This part joins the tyre of a forklift's steered drive wheel to the gearbox that turns it. Distances are along the axle from the tyre's mid-plane, positive toward the gearbox.

- Tyre: polyurethane on a steel band, pressed on; nominal bore 170 mm, 82 mm wide.
- Gearbox flange: 120 mm across, face at +20, with a 50 mm spigot standing 8 mm out of it.
- Five M12 threads in that flange, on a 90 mm circle. Screws go in from the side away from the gearbox.
- The gearbox housing begins at +45.
- Wheel load 15.5 kN; drive torque 390 N m peak.
- Dry concrete floors, 300 a year.

A ring for the tyre and a web for the flange do the job, and both are round, so I turn the rim from C45 and drill it.

The ring is 170 outside, 140 inside and 82 wide: 15 mm of wall under the whole tyre. It passes 10 mm outside the gearbox flange and ends 4 mm short of the housing. The web is 14 mm thick, from +6 to +20, so screw heads sit inside the ring. Fillets of 3 mm join the two.

A bore of 50.04 centres the rim on the spigot, and five 13.5 mm holes take the screws. At a cautious 30 kN each and friction of 0.15, they hold 5 × 30 × 0.15 × 45 = 1,010 N m, well above the 390 peak. So the joint drives by friction and the screws aren't sheared.

The part in CadQuery (millimetres):

```python
"""Drive rim."""

import cadquery as cq

DRIVE_W = 82
RIM_D = 170
WHEEL_FLANGE_Y, WHEEL_BOLT_R, WHEEL_BOLTS = 20, 45, 5
CLEAR = {3: 3.4, 4: 4.5, 5: 5.5, 6: 6.6, 8: 9, 10: 11, 12: 13.5, 16: 17.5}


w, web = DRIVE_W / 2, WHEEL_FLANGE_Y - 14
rim = (
    cq.Workplane("XZ")
    .moveTo(25.02, web)
    .lineTo(70 - 3, web)
    .tangentArcPoint((70, web - 3), relative=False)
    .lineTo(70, -w + 1)
    .lineTo(70 + 1, -w)
    .lineTo(RIM_D / 2 - 1, -w)
    .lineTo(RIM_D / 2, -w + 1)
    .lineTo(RIM_D / 2, w - 1)
    .lineTo(RIM_D / 2 - 1, w)
    .lineTo(70 + 1, w)
    .lineTo(70, w - 1)
    .lineTo(70, WHEEL_FLANGE_Y + 3)
    .tangentArcPoint((70 - 3, WHEEL_FLANGE_Y), relative=False)
    .lineTo(25.02 + 1, WHEEL_FLANGE_Y)
    .lineTo(25.02, WHEEL_FLANGE_Y - 1)
    .close()
    .revolve(360, (0, 0), (0, 1))
)
bolt_holes = (
    cq.Workplane("XY", origin=(0, 0, web))
    .polarArray(WHEEL_BOLT_R, 0, 360, WHEEL_BOLTS)
    .circle(CLEAR[12] / 2)
    .extrude(14)
)

result = rim.cut(bolt_holes)
```
